- Holds a drone motor's rotating shaft in its lower ball bearing, against the propeller's lift of up to 82 N.
- Bearing: 8 mm bore; its inner ring is 11.5 mm outside. Only this ring turns with the shaft; nothing may touch the shield or outer ring.
- The shaft is 8 mm thick, ends 0.3 mm inside the bearing's face and has a central M4 thread. The button-head screw's head is 7.6 mm across.
- The part turns inside a 16.5 mm hole, at up to 4,450 rpm.
- Damp air, vibration.
- Yearly need: 400.

The shaft stops short of the bearing's face, so a flat washer under the screw presses on the inner ring and not on the shaft. The screw's head alone is 7.6 mm across and would slip into the 8 mm bore.

I make the washer 11 mm outside. It covers 1.5 mm of the ring's face all round and stays 0.25 mm inside the ring's edge, clear of the shield. The 4.3 mm hole clears the M4 screw.

It is 2 mm thick. At the ring's bore, 82 N shears 50 mm² of metal, under 2 MPa. The screw's head ends only 0.2 mm inside the bore, so its clamping force hardly bends the washer. Stainless steel 304 resists the damp. The part is flat, so a laser cuts it from sheet, and tumbling takes off the burr.

The model, in build123d:

```python
"""Shaft washer."""

from build123d import *

SHAFT_WASHER = (4.3, 11, 2)
X, Y, Z = Vector(1, 0, 0), Vector(0, 1, 0), Vector(0, 0, 1)


def outline(points):
    """A closed outline through (a, b) or (a, b, corner radius)."""
    with BuildSketch() as sketch:
        with BuildLine():
            Polyline([p[:2] for p in points], close=True)
        make_face()
        for p in points:
            if len(p) > 2 and p[2]:
                fillet(sketch.vertices().sort_by_distance((p[0], p[1], 0))[0], p[2])
    return sketch.sketch


def turned(profile, axis="Z", at=(0, 0), mode=Mode.ADD):
    """Revolves (radius, place along the axis) about an axis."""
    origin, radial, along = {"X": ((0, *at), Y, X), "Y": ((at[0], 0, at[1]), Z, Y), "Z": ((*at, 0), X, Z)}[axis]
    revolve(Plane(origin, x_dir=radial, z_dir=radial.cross(along)) * outline(profile), Axis(origin, along), mode=mode)


def revolved(profile):
    with BuildPart() as part:
        turned(profile)
    return part.part


def make_washer(bore, d, t):
    return revolved([(bore / 2, 0), (d / 2, 0), (d / 2, t), (bore / 2, t)])


result = make_washer(*SHAFT_WASHER)
```
